- This is the middle piece of a Hooke joint that carries a tilting platform on a column.
- Datum: the point where the two level axes cross at right angles.
- Four pins, two on each axis, screw in from outside. Each pin's collar, 15 mm across, seats 25 mm from the datum. Behind it follow a pilot 12 mm across and 9 long, then an M8 nose that ends 20 mm below the collar's seat.
- The column's ears and the platform's lugs have their inner faces 27 mm from the datum.
- The platform tilts ±15 degrees on one axis and ±20 on the other.
- Load: up to 1.2 kN across each pin, if a tilt drive jams the platform against an obstacle.
- The pins of one axis must lie in line within 0.02 mm, as they run in preloaded ball bearings.
- Indoors. Five a year.

The cross must hold four pins square and in line, so alignment decides how it is made. It is milled from 42CrMo4 on all six sides, and each pin seat is then probed in from the same finished faces.

Two bars 24 mm wide and 22 thick cross at right angles. Around a 12 mm bore this leaves 5 mm of steel behind the lead-in chamfer. The inner corners have 8 mm radii, which an end mill leaves without extra work and which spread the load where the arms meet.

Each bore is 9.5 mm deep for a 9 mm pilot, so the pin lands on its collar and not on the bore's floor. The M8 threads run right through, one tapping for each axis. The noses end 5 mm from the centre, so the four pins don't meet.

The part in build123d (millimetres):

```python
"""Centre cross."""

from build123d import *

METRIC = {2: (0.4, 2.4, 4.4, 3.8, 1.5), 2.5: (0.45, 2.9, 5, 4.5, 2), 3: (0.5, 3.4, 6, 5.5, 2.5), 4: (0.7, 4.5, 7.5, 7, 3),
          5: (0.8, 5.5, 9.5, 8.5, 4), 6: (1, 6.6, 11, 10, 5), 8: (1.25, 9, 15, 13, 6), 10: (1.5, 11, 18, 16, 8)}
B6901 = (12, 24, 6)
LEAD = 0.5
CENTRE_HALF = 25
CENTRE_ARM = 24
CENTRE_T = 22
CENTRE_PILOT = 9
CENTRE_THREAD = 8
RIGHT = (1, 0, 0)
BACK = (0, 1, 0)
UNDER = (Align.CENTER, Align.CENTER, Align.MAX)
CUT, ORIGIN = Mode.SUBTRACT, [(0, 0)]


def at(normal, level, points=ORIGIN):
    """Places on the face that looks along normal; points give the other two coordinates, and z points out of the face."""
    k = [abs(n) for n in normal].index(1)
    return [Plane((*p[:k], level, *p[k:]), x_dir=BACK if k == 0 else RIGHT, z_dir=normal).location for p in points]


def both(half, first=RIGHT):
    """Two places that look away from each other, half from the centre."""
    other = tuple(-n for n in first)
    return at(first, half * sum(first)) + at(other, half * sum(other))


def bore(places, d, depth, lead=0):
    with Locations(*places):
        Cylinder(d / 2, depth, align=UNDER, mode=CUT)
        if lead:
            Cone(d / 2, d / 2 + lead, lead, align=UNDER, mode=CUT)


def tapped(places, m, depth, through=False):
    """A thread at its major diameter; a blind one is drilled three pitches deeper."""
    bore(places, m, depth)
    if not through:
        bore(places, round(m - METRIC[m][0], 2), depth + 3 * METRIC[m][0])


with BuildPart() as cross:
    with BuildSketch() as plan:
        Rectangle(2 * CENTRE_HALF, CENTRE_ARM)
        Rectangle(CENTRE_ARM, 2 * CENTRE_HALF)
        fillet(plan.vertices().sort_by_distance((0, 0, 0))[:4], 8)
    extrude(plan.sketch, CENTRE_T / 2, both=True)
    bore(both(CENTRE_HALF) + both(CENTRE_HALF, BACK), B6901[0], CENTRE_PILOT + 0.5, LEAD)
    tapped(at(RIGHT, CENTRE_HALF) + at(BACK, CENTRE_HALF), CENTRE_THREAD, 2 * CENTRE_HALF, through=True)

result = cross.part
```
